This frame closes the tank bay of a small unmanned aircraft and holds the front ends of the engine's four stays. Datum: y from the centreline, z up from the ground, in mm.

- Polycarbonate shell, 2.5 thick: outside half width 190 at z 550, belly 400, crown 903; sides lean in 3°, chine radius 25, deck a superellipse of exponent 3.4.
- Seam strips 30 x 1 inside the shell, centred on z 550.
- Two keel rails 30 x 12 pass at y ±120, underside z 402.6.
- Two wing rails 25 x 20 pass at y ±120, top z 750.
- Stays: M8 at y ±50, z 680 and 820, each pushing or pulling 0.5 kN.
- A 6 mm shelf, underside z 560, has 40 mm tabs at y ±55.
- Cable looms pass at y ±169, z 520 to 600.
- Fuel and brake lines pass within y ±85, z 440 to 500.
- 20 a year.

The frame has to join a shell, rails and a shelf, and everything meets it square. A flat plate does that. I choose 6 mm birch plywood, laser-cut: it bonds to all three, and 20 a year need no tool.

The outline stops 2.65 mm inside the shell's outer face, which leaves a bond line, and steps in to pass the seam strips. Rail ways and tab slots have 0.1 mm a side for adhesive. The stays get 9 mm holes.

Looms run through slots of 16 x 90 mm, which leave about 8 mm of wood at the edge; that is the narrowest place. A 200 x 110 mm opening low down passes the fuel and brake lines and still leaves 30 mm under the shelf's slots. A second, 170 x 80 mm, lightens the plate between the stays. It keeps 25 mm of wood to their holes, where the load enters. The corners of both are rounded at 30 mm.

The part in build123d (millimetres):

```python
"""Aft bulkhead."""

import math
from build123d import *

GLUE = 0.1
CLEAR = {3: 3.4, 4: 4.5, 5: 5.5, 6: 6.6, 8: 9, 12: 13.5}  # clearance holes
PLY = 6
THICK_PLY = 12
FUSELAGE = [(-595, 105, 529, 880, 3.4), (-460, 150, 466, 893, 3.4), (-340, 182, 411, 901, 3.4), (-280, 190, 400, 903, 3.4),
            (100, 190, 400, 908, 3.4), (400, 190, 400, 905, 3.4), (600, 190, 400, 890, 3.3), (800, 190, 400, 852, 3.2),
            (900, 190, 400, 826, 3.1), (1100, 183, 400, 772, 2.9), (1250, 172, 404, 732, 2.8), (1400, 152, 415, 686, 2.6),
            (1550, 121, 432, 632, 2.4), (1660, 90, 450, 588, 2.2)]
BELLY_Z, PARTING_Z, CHINE_R, DRAFT = 400, 550, 25, 3
SHELL = 2.5
SEAM_STRIP = (30, 1)
BULKHEADS = {"aft": (-262, PLY), "tank": (460, PLY), "gear": (1084, THICK_PLY), "nose": (1516, THICK_PLY)}  # rear face, thickness
KEEL_Y = 120
KEEL_W = 30
KEEL_H = 12
KEEL_Z = BELLY_Z + SHELL + GLUE
RAIL_Y = KEEL_Y
RAIL_W = 25
RAIL_H = 20
STAY_Y, STAY_Z = 50, 70  # engine stays and isolators, about the crank
SHELF_Z, SHELF_TABS, TAB = 560, (-55, 55), 40
LOOM_Y, LOOM_Z, LOOM_SLOT = 169, 560, (16, 90)  # looms pass beside the tank
WING_Z = 750
CRANK_Z = 750


def sin(degrees):
    return math.sin(math.radians(degrees))


def cos(degrees):
    return math.cos(math.radians(degrees))


def tan(degrees):
    return math.tan(math.radians(degrees))


def steps(a, b, count):
    return [a + (b - a) * k / count for k in range(count + 1)]


def both(values):
    return sorted({way * v for v in values for way in (1, -1)})


def solve(rising, low, high):
    """Where a rising function passes zero."""
    for _ in range(50):
        middle = (low + high) / 2
        low, high = (middle, high) if rising(middle) < 0 else (low, middle)
    return low


def station(x):
    """Half width, belly, crown and fullness at x, on curves through the rows that never overshoot them."""
    k = min(max(sum(row[0] <= x for row in FUSELAGE) - 1, 0), len(FUSELAGE) - 2)
    a, b = FUSELAGE[k], FUSELAGE[k + 1]
    h, t = b[0] - a[0], (x - a[0]) / (b[0] - a[0])

    def slope(i, c):
        p, q = ((FUSELAGE[j + 1][c] - FUSELAGE[j][c]) / (FUSELAGE[j + 1][0] - FUSELAGE[j][0]) for j in (max(i - 1, 0), min(i, len(FUSELAGE) - 2)))
        return 2 * p * q / (p + q) if p * q > 0 else 0

    return [(1 + 2 * t) * (1 - t) ** 2 * a[c] + t * (1 - t) ** 2 * h * slope(k, c) + t * t * (3 - 2 * t) * b[c] + t * t * (t - 1) * h * slope(k + 1, c) for c in range(1, 5)]


def deck_point(x, turn):
    """On the upper half; turn runs from 0 at the left rim over the crown to 180."""
    half, _, crown, n = station(x)
    r = (abs(cos(turn)) ** n + abs(sin(turn)) ** n) ** (-1 / n)
    rise = (crown - PARTING_Z) * r * sin(turn)
    return Vector(x, (half - rise * tan(DRAFT)) * r * cos(turn), PARTING_Z + rise)


def deck_normal(x, turn):
    return (deck_point(x, turn + 0.05) - deck_point(x, turn - 0.05)).cross(deck_point(x + 0.5, turn) - deck_point(x - 0.5, turn)).normalized()


def deck_inside(x, turn, inset):
    """The point of the section at x that lies inset under the surface."""
    n = deck_normal(x, turn)
    return deck_point(x, turn) - Vector(0, n.Y, n.Z) * (inset / (1 - n.X ** 2))


def deck_turn(x, z):
    return solve(lambda turn: deck_point(x, turn).Z - z, 0, 90)


def tub_corners(x, inset):
    """Left rim, and start, middle and end of the chine's arc."""
    (half, belly, *_), ahead, behind = station(x), station(x + 0.5), station(x - 0.5)
    side, floor = (inset * math.hypot(1, round(ahead[c] - behind[c], 2)) for c in (0, 1))
    r = min(CHINE_R, 0.7 * (PARTING_Z - belly)) - (side + floor) / 2
    z = belly + floor + r
    y = half - side - (PARTING_Z - z) * tan(DRAFT) - r / cos(DRAFT)
    return [Vector(x, half - side, PARTING_Z), *(Vector(x, y + r * cos(a), z - r * sin(a)) for a in (DRAFT, 45 + DRAFT / 2, 90))]


def flipped(p):
    return Vector(p.X, -p.Y, p.Z)


def deck_edges(x, inset):
    rim = tub_corners(x, inset)[0]
    points = [rim, *(deck_inside(x, turn, inset) for turn in steps(0, 180, 24)[1:-1]), flipped(rim)]
    return [Edge.make_spline(points, parameters=list(range(25)))]


def tub_edges(x, inset):
    left = tub_corners(x, inset)
    right = [flipped(p) for p in left]
    return [Edge.make_line(*left[:2]), Edge.make_three_point_arc(*left[1:]), Edge.make_line(left[3], right[3]),
            Edge.make_three_point_arc(*right[:0:-1]), Edge.make_line(right[1], right[0])]


def hull_section(x, inset):
    """The whole section, laid flat: y across and z up the sketch."""
    return Plane.YZ.offset(x).to_local_coords(Face(Wire(deck_edges(x, inset) + tub_edges(x, inset))))


def seam_line(x, inset):
    """The left seam strip's lower edge, middle and upper edge."""
    half, rim = SEAM_STRIP[0] / 2, tub_corners(x, inset)[0]
    return [rim - Vector(0, half * tan(DRAFT), half), rim, deck_inside(x, deck_turn(x, PARTING_Z + half), inset)]


def seam_relief(x):
    """What a frame leaves free to pass the seam strips."""
    edge = seam_line(x, SHELL + SEAM_STRIP[1] + 4 * GLUE)[-1].Y
    with BuildSketch() as relief:
        with Locations([(y, PARTING_Z + SEAM_STRIP[0] / 2 + 0.5) for y in both([edge + 10])]):
            Rectangle(20, 150, align=(Align.CENTER, Align.MAX))
    return relief.sketch


def bulkhead(name):
    """A bulkhead's outline, where the hull is smallest over its thickness."""
    x, thickness = BULKHEADS[name]
    x += thickness * (x > 0)
    with BuildSketch() as outline:
        add(hull_section(x, SHELL + (0.05 if name == "nose" else 1.5 * GLUE)))
        add(seam_relief(x), mode=Mode.SUBTRACT)
    return outline.sketch


def frame_cuts():
    """Ways for the keel rails, the wing rails and the looms."""
    with BuildSketch() as cuts:
        with Locations([(y, KEEL_Z + KEEL_H / 2 - 2) for y in both([KEEL_Y])]):
            Rectangle(KEEL_W + 2 * GLUE, KEEL_H + 4 + 2 * GLUE)
        with Locations([(y, WING_Z - RAIL_H / 2) for y in both([RAIL_Y])]):
            Rectangle(RAIL_W + 2 * GLUE, RAIL_H + 2 * GLUE)
        with Locations([(y, LOOM_Z) for y in both([LOOM_Y])]):
            SlotOverall(LOOM_SLOT[1], LOOM_SLOT[0], rotation=90)
    return cuts.sketch


def tab_slots(z, thickness=PLY):
    """A shelf's tabs lie on the slots' lower edges; in a thick plate the slots are higher, for the beam."""
    with BuildSketch() as slots:
        with Locations([(y, z - GLUE) for y in SHELF_TABS]):
            Rectangle(TAB + 2 * GLUE, max(PLY + 2 * GLUE, 0.75 * thickness), align=(Align.CENTER, Align.MIN))
    return slots.sketch


STAYS = [(y, CRANK_Z + z) for y in both([STAY_Y]) for z in both([STAY_Z])]

with BuildPart() as plate:
    with BuildSketch():
        add(bulkhead("aft"))
        add([frame_cuts(), tab_slots(SHELF_Z)], mode=Mode.SUBTRACT)
        with Locations(STAYS):
            Circle(CLEAR[8] / 2, mode=Mode.SUBTRACT)
        with Locations((0, 475)):
            RectangleRounded(200, 110, 30, mode=Mode.SUBTRACT)
        with Locations((0, CRANK_Z)):
            RectangleRounded(170, 80, 30, mode=Mode.SUBTRACT)
    extrude(amount=PLY)

result = plate.part
```
